The base carries a heavy handling arm on a steel floor plate, in dusty halls; 150 a year. From the turning axis at the plate's top, x rearward, the plate offers M24 threads at (-385, -268), (-368, 262), (±130, 290), (395, 215) and (395, -115), and 20 mm pins at (-455, 0) and (400, 60). A slewing ring sits at z 352, with a 250 bore and 12 M16 on 295; its outer gear, 462 across, turns. At radius 291 and -112° a drive drum, 292 across, hangs from z 315 by 12 M12 on 190; its 166 pilot, 0.2 off centre, sets the gears' backlash. Its motor runs rearward at z 125. A 630 gear cover lies at z 430, with stop segments out to radius 422. A 290 × 70 socket panel stands at x 578, y 55, z 231. Loads are 35 kN m of tilt, 25 kN down and 13.3 kN m of twist.

The base joins a round ring, a drive off to one side and six scattered floor screws, so it is a hollow shape with a wall that runs from one to the next. At 150 a year that is a sand casting in ductile iron, with 3 mm of stock on its machined faces.

The walls are about 18 mm and the foot is 53 thick. A 5 mm spigot centres the slewing ring. The pit around the gear is 484 across, which leaves 11 mm outside the teeth. A niche in the side takes the drum with 11 mm around it, and runs out rearward for the motor.

The drum hangs from a lobe 28 mm thick. Its pilot bore is ground true to the ring's spigot, because an error in their distance goes straight into the backlash. The rim is 32 mm thick and widens to radius 425 under the stop segments. The box behind the socket panel has 30 mm side walls, which give the panel's M6 screws their thread.

The model, in CadQuery:

```python
"""Base."""

import math
import cadquery as cq

STOCK = 3  # machining stock on castings
PLAY = 0.06
LEAD = 0.6  # the chamfer that leads into a bore or onto a spigot
TOOLING = 8.5  # holes by which a casting is screwed to the machine's table
PITCH = {3: 0.5, 4: 0.7, 5: 0.8, 6: 1, 8: 1.25, 10: 1.5, 12: 1.75, 16: 2, 20: 2.5, 24: 3}
CLEAR = {3: 3.4, 4: 4.5, 5: 5.5, 6: 6.6, 8: 9, 10: 11, 12: 13.5, 16: 17.5, 20: 22, 24: 26}
FOOT_T, RIM_TOP, RIM_T, RIM_R, TRAY_R, TRAY_FROM, TRAY_TO = 53, 430, 32, 338, 425, -52, 190
FOOT_BOLTS = [(-385, -268), (-368, 262), (-130, 290), (130, 290), (395, 215), (395, -115)]
CASE_FLOOR = 328
RING_SEAT = 352
RING_BORE = 250
RING_INNER = (12, 295)  # count, pitch circle
RING_GEAR, PINION_1 = (6, 75), (6, 22)  # module, teeth
ECCENTRIC = 0.2  # of the drum's pilot: turning the drum by up to three of its screw holes, either way, closes or opens that mesh by as much
DRIVE_1_ANGLE = -112
DRUM_D = 292
DRUM_TOP = 315
DRUM_PILOT = 166
NECK_D = 240
LOBE_FLOOR = 343
DRUM_BOLTS = (12, 190)  # count, pitch circle
PIT_COVER_D = 630
RING_SPIGOT = 5  # how far the base's and the turret's pilots reach into the slewing ring
TAIL_END, TAIL_Y, TAIL_UP, TAIL_HALF, TAIL_WALL = 575, 55, 195, 145, 30  # the connector box
SEGMENT_R = 422
SEGMENT_T = 36
SEGMENT_ANGLES = (-24, 30, 84, 138)
NOTCH_STEP = 10
STOP_ANGLE = 177
STOP_R = 378
X, Y, Z = cq.Vector(1, 0, 0), cq.Vector(0, 1, 0), cq.Vector(0, 0, 1)
XY, XZ = cq.Plane.named("XY"), cq.Plane.named("XZ")


def facing(way, x=0, y=0, z=0):
    """The plane through a point that looks this way. Its x is X, or Y if it looks along X."""
    return cq.Plane((x, y, z), Y if abs(way.x) > 0.5 else X, way)


def polar(r, angle):
    return r * math.cos(math.radians(angle)), r * math.sin(math.radians(angle))


def circle_of(bolts):
    """The places of a bolt circle; it starts half a step off the x axis."""
    count, pcd = bolts
    step = 360 / count
    return [polar(pcd / 2, step / 2 + k * step) for k in range(count)]


def outline(points, radius=0):
    """A wire through the points; a third number, or else radius, rounds that corner, as far as its sides allow."""
    corners, count = [cq.Vector(p[0], p[1], 0) for p in points], len(points)
    ways = [(corners[(k + 1) % count] - c).normalized() for k, c in enumerate(corners)]
    halves = [math.acos(max(-1, min(1, ways[k - 1].dot(ways[k])))) / 2 for k in range(count)]
    wanted = [(p[2] if len(p) > 2 else radius) * math.tan(h) for p, h in zip(points, halves)]
    share = [min(1, 0.98 * (corners[(k + 1) % count] - c).Length / (wanted[k] + wanted[(k + 1) % count] + 1e-9)) for k, c in enumerate(corners)]
    backs = [w * min(share[k - 1], share[k]) for k, w in enumerate(wanted)]
    edges = []
    for k, c in enumerate(corners):
        start, end, after = c - ways[k - 1] * backs[k], c + ways[k] * backs[k], (k + 1) % count
        if backs[k] > 1e-6:
            edges.append(cq.Edge.makeTangentArc(start, ways[k - 1], end))
        edges.append(cq.Edge.makeLine(end, corners[after] - ways[k] * backs[after]))
    return cq.Wire.assembleEdges(edges)


def drawn(workplane, wire):
    """The workplane with an outline drawn on it."""
    return workplane.newObject([wire.moved(cq.Location(workplane.plane))]).toPending()


def slab(plane, points, z0, z1, radius=0):
    """An outline on a plane, extruded from z0 to z1."""
    return drawn(cq.Workplane(plane).workplane(offset=z0), outline(points, radius)).extrude(z1 - z0)


def side(points, y0, y1, radius=0):
    """A side view (x, z), extruded from y0 to y1."""
    return slab(XZ, points, -y1, -y0, radius)


def block(x0, x1, y0, y1, z0, z1, radius=0):
    return slab(XY, [(x0, y0), (x1, y0), (x1, y1), (x0, y1)], z0, z1, radius)


def disc(plane, d, z0, z1, at=((0, 0),)):
    return cq.Workplane(plane).workplane(offset=z0).pushPoints(list(at)).circle(d / 2).extrude(z1 - z0)


def turned(profile, plane=XY):
    """Points (diameter, z), revolved about the plane's normal; a third number rounds that corner."""
    half = outline([(p[0] / 2, *p[1:]) for p in profile])
    solid = drawn(cq.Workplane(XZ), half).revolve(360, (0, 0, 0), (0, 1, 0)).val()
    return cq.Workplane(obj=solid.moved(cq.Location(plane)))


def cornered(z, x0, x1, y0, y1, radius):
    return outline([(x0, y0), (x1, y0), (x1, y1), (x0, y1)], radius).moved(cq.Location((0, 0, z)))


def lofted(rows, ruled=True):
    """A loft through rounded rectangles: z, x0, x1, y0, y1, radius."""
    return cq.Workplane(obj=cq.Solid.makeLoft([cornered(*row) for row in rows], ruled))


def lead(plane, d, spigot=False):
    """The chamfer at the mouth of a bore, or on the end of a spigot."""
    out = -2 if spigot else 2
    return turned([(d + out * (LEAD + 0.2), 0.2), (d - out * 0.2, 0.2), (d - out * 0.2, -LEAD - 0.2)], plane)


def holes(plane, at, d, *end):
    """Holes of this diameter; the points (diameter, z) finish their profile."""
    hole = turned([(0, 1), (d, 1), *end]).val()
    return cq.Workplane().newObject([hole.moved(cq.Location(plane) * cq.Location((x, y, 0))) for x, y in at])


def plain(plane, at, d, depth):
    return holes(plane, at, d, (d, -depth), (0, -depth - 0.3 * d))


def through(plane, at, d, depth):
    return holes(plane, at, d, (d, -depth), (0, -depth))


def tapped(plane, at, size, depth, through=False):
    depth += 2 * PITCH[size] * through
    core, end = size - PITCH[size], depth + 3 * PITCH[size]
    return holes(plane, at, size, (size, -depth), (core, -depth), (core, -end), (0, -end - 0.3 * core))


def cleared(plane, at, size, depth):
    return through(plane, at, CLEAR[size], depth)


def dowelled(plane, at, d, depth):
    return holes(plane, at, d, (d, -depth), (d - 0.3, -depth), (0, -depth - 0.3 * (d - 0.3)))


def mark(plane):
    """A drilled dot. Two of them meet across a joint where its encoder is set to zero."""
    return plain(plane, [(0, 0)], 5, 1.5)


def centres(a, b):
    (module, teeth), (_, others) = a, b
    return module * (teeth + others) / 2


DRUM_AT, PILOT_OFF = polar(centres(RING_GEAR, PINION_1), DRIVE_1_ANGLE), polar(ECCENTRIC, DRIVE_1_ANGLE + 90)
PILOT_AT = (DRUM_AT[0] + PILOT_OFF[0], DRUM_AT[1] + PILOT_OFF[1])
BASE_DOWELS = [(-455, 0), (400, 60)]
BASE_ROWS = [(40, -462, 345, 196, 56), (150, -380, 318, 200, 72), (260, -296, 285, 206, 105), (CASE_FLOOR + 8, -244, 250, 210, 150)]  # z, front, back, half width, corner
FRONT_RIB = [(12, 76), (16, 72), (16, 66), (2, 60)]  # a broad rib runs down the sloping front: its height and half width, row by row
ZERO_PIN = (-290, -300, 232)
MOTOR_1_WAY = (330, TAIL_UP + 62)  # for the cables of axis 1
RIM_NOTCHES = (-168, -150, -76, -62)


def drive_1_room(extra):
    """The niche in the base for the drum, the bevel housing and the motor."""
    return disc(XY, DRUM_D + 22 + 2 * extra, -20, CASE_FLOOR + extra, at=[DRUM_AT]).union(
        block(DRUM_AT[0], 700, -600, DRUM_AT[1] + 108 + extra, -20, 240 + extra)
    )


def base_room():
    wall = 18
    rows = [(-20, *BASE_ROWS[0][1:]), *BASE_ROWS[:-1], (CASE_FLOOR - 2, -250, 254, 210, 145)]
    return (
        lofted([(z, x0 + wall + 4, x1 - wall, wall - w, w - wall, r - wall + 4) for z, x0, x1, w, r in rows])
        .union(lofted([(-20, -325, -208, 120, 300, 12), (FOOT_T - 10, -303, -208, 120, 296, 12), (240, -215, -165, 110, 203, 12)]))
        .union(lofted([(-20, -332, -270, -300, -150, 12), (FOOT_T, -328, -266, -312, -150, 12), (185, -286, -250, -296, -150, 12)]))
        .cut(drive_1_room(wall))
        .union(side([(250, TAIL_UP + 14), (TAIL_END + 20, TAIL_UP + 14), (TAIL_END + 20, TAIL_UP + 58), (420, TAIL_UP + 100), (250, TAIL_UP + 100)],
                    TAIL_Y - TAIL_HALF + TAIL_WALL, TAIL_Y + TAIL_HALF - TAIL_WALL, radius=8))
    )


def tray():
    """Part of a ring, between two angles."""
    inner, outer = ([polar(r, a) for a in (TRAY_FROM, (TRAY_FROM + TRAY_TO) / 2, TRAY_TO)] for r in (RIM_R - 20, TRAY_R))
    return (
        cq.Workplane("XY", origin=(0, 0, RIM_TOP - RIM_T + 2))
        .moveTo(*inner[0])
        .lineTo(*outer[0])
        .threePointArc(outer[1], outer[2])
        .lineTo(*inner[2])
        .threePointArc(inner[1], inner[0])
        .close()
        .extrude(RIM_T - 2 + STOCK)
    )


def base_casting():
    base = (
        slab(XY, [(-478, -135, 60), (-440, -318, 120), (-372, -372, 22), (-255, -322, 20), (-120, -160, 0), (440, -160, 40), (440, 262, 40), (170, 338, 60),
                  (-345, 338, 40), (-418, 292, 120), (-478, 120, 60)], -STOCK, FOOT_T)
        .union(lofted([(z, x0, x1, -w, w, r) for z, x0, x1, w, r in BASE_ROWS]))
        .union(lofted([(z, x0 - proud, x0 + 18, -half, half, 14) for (z, x0, *_), (proud, half) in zip(BASE_ROWS, FRONT_RIB)]))
        # the legs that run out to the front feet
        .union(lofted([(FOOT_T - 10, -352, -240, -338, -160, 30), (120, -326, -225, -330, -160, 30), (205, -300, -215, -314, -160, 30)], ruled=False))
        .union(lofted([(FOOT_T - 10, -325, -190, 160, 318, 26), (290, -215, -130, 120, 204, 22)]))
        .union(turned([(0, 170), (44, 170, 8), (56, 190, 8), (56, ZERO_PIN[2], 3), (0, ZERO_PIN[2])], facing(Z, *ZERO_PIN[:2])))
        # gear case, rim and tray
        .union(turned([(0, CASE_FLOOR), (520, CASE_FLOOR, 14), (520, RIM_TOP - RIM_T, 12), (2 * RIM_R, RIM_TOP - RIM_T, 8), (2 * RIM_R, RIM_TOP + STOCK), (0, RIM_TOP + STOCK)]))
        .union(tray())
        .union(side([(200, TAIL_UP), (TAIL_END + STOCK, TAIL_UP, 0), (TAIL_END + STOCK, TAIL_UP + 72, 0), (425, TAIL_UP + 118), (200, TAIL_UP + 118)],
                    TAIL_Y - TAIL_HALF, TAIL_Y + TAIL_HALF, radius=10))
        .cut(drive_1_room(0))
        .union(turned([(0, DRUM_TOP - STOCK), (NECK_D, DRUM_TOP - STOCK), (NECK_D, RIM_TOP - RIM_T + 6, 8), (NECK_D + 24, RIM_TOP - RIM_T + 6, 5),
                       (NECK_D + 24, RIM_TOP + STOCK), (0, RIM_TOP + STOCK)], facing(Z, *DRUM_AT)))
        .cut(base_room())
        .cut(turned([(0, 300), (200, 300), (200, RING_SEAT + RING_SPIGOT), (376, RING_SEAT + RING_SPIGOT), (376, RING_SEAT - 4), (484, RING_SEAT - 4, 8),
                     (484, RIM_TOP + 10), (0, RIM_TOP + 10)]))
        .cut(disc(XY, 216, LOBE_FLOOR + STOCK, RIM_TOP + 10, at=[DRUM_AT]))
        .cut(block(-490, -468, -76, 76, -10, 10, radius=4))  # relief between the front feet
        .cut(disc(XY, 48, FOOT_T - 26, 130, at=FOOT_BOLTS[:2]))
        .cut(disc(XZ, 40, 0, 120, at=[MOTOR_1_WAY]))
    )
    notch = block(RIM_R - 22, RIM_R + 20, -20, 20, RIM_TOP - 16, RIM_TOP + 10, radius=8)
    for angle in RIM_NOTCHES:
        base = base.cut(notch.rotate((0, 0, 0), (0, 0, 1), angle))
    return base


def segment_screws(angle):
    return [polar(SEGMENT_R - SEGMENT_T / 2, angle + a) for a in (-1.5 * NOTCH_STEP, 1.5 * NOTCH_STEP)]


STOP_SCREWS = [(0, -35), (0, 35)]
GUARD_1_SCREWS = [polar(118, DRIVE_1_ANGLE + a) for a in (-66, -22, 22, 66)]
PIT_SCREWS = [polar(PIT_COVER_D / 2 - 7, DRIVE_1_ANGLE + a) for a in range(30, 360, 30)]
PIT_DRAIN = facing(X, DRUM_AT[0] + NECK_D / 2, DRUM_AT[1], LOBE_FLOOR + 9)
BASE_EARTH = facing(Z, 112, 0, RING_SEAT + RING_SPIGOT)
BASE_CLIPS = [facing(-Z, 178, s * 52, CASE_FLOOR - 2) for s in (-1, 1)]  # they grip the harness under axis 1
CONNECTOR_SCREWS = [(y, z) for y in (-132, 132) for z in (-22, 22)]


def base_features():
    """What is machined away, in order."""
    rim, lobe, foot = facing(Z, z=RIM_TOP), facing(Z, *PILOT_AT, LOBE_FLOOR), facing(Z, z=FOOT_T)
    stop = cq.Plane((0, 0, RIM_TOP), (*polar(1, STOP_ANGLE), 0), (0, 0, 1))
    clamps = [(-464, -90), (-464, 90), (418, -137), (415, 245)]
    return [
        disc(facing(-Z), 1240, 0, STOCK + 1),
        disc(facing(-Z, *DRUM_AT, DRUM_TOP), NECK_D + 4, 0, STOCK + 1),
        disc(rim, 2 * TRAY_R + 20, 0, STOCK + 1),
        cq.Workplane("XY", origin=(0, 0, RING_SEAT)).circle(200).circle((RING_BORE - PLAY) / 2).extrude(6),
        lead(facing(Z, z=RING_SEAT + RING_SPIGOT), RING_BORE - PLAY, spigot=True),
        disc(lobe, 211, 0, STOCK + 1),
        disc(lobe, DRUM_PILOT, DRUM_TOP - LOBE_FLOOR - 1, STOCK + 1),
        lead(facing(-Z, *PILOT_AT, DRUM_TOP), DRUM_PILOT),
        mark(facing(Z, PIT_COVER_D / 2 + 6, 0, RIM_TOP)),
        plain(facing(-Z, z=-STOCK), [(x, -y) for x, y in clamps], 20, 11),
        cleared(lobe, circle_of(DRUM_BOLTS), 12, LOBE_FLOOR - DRUM_TOP + 1),
        tapped(facing(Z, z=RING_SEAT), circle_of(RING_INNER), 16, 27, through=True),
        cleared(facing(Z, z=FOOT_T - 26), FOOT_BOLTS[:2], 24, FOOT_T),
        cleared(foot, FOOT_BOLTS[2:], 24, FOOT_T + 1),
        dowelled(facing(-Z), [(x, -y) for x, y in BASE_DOWELS], 20, 22),
        tapped(rim, [p for a in SEGMENT_ANGLES for p in segment_screws(a)], 12, RIM_T, through=True),
        cleared(stop, [(STOP_R + x, y) for x, y in STOP_SCREWS], 16, RIM_T),
        tapped(facing(Z, *DRUM_AT, RIM_TOP), GUARD_1_SCREWS, 6, 12),
        tapped(rim, PIT_SCREWS, 5, 17),
        tapped(PIT_DRAIN, [(0, 0)], 10, 12, through=True),
        *(tapped(clip, [(0, 0)], 8, 16) for clip in BASE_CLIPS),
        tapped(facing(X, TAIL_END + STOCK, TAIL_Y, TAIL_UP + 36), CONNECTOR_SCREWS, 6, 14),
        dowelled(facing(Z, *ZERO_PIN), [(0, 0)], 20, 28),
        tapped(BASE_EARTH, [(0, 0)], 6, 12),
        through(foot, clamps, TOOLING, FOOT_T + 4),
    ]


piece = base_casting()
for feature in base_features():
    piece = piece.cut(feature, clean=False)

result = piece
```
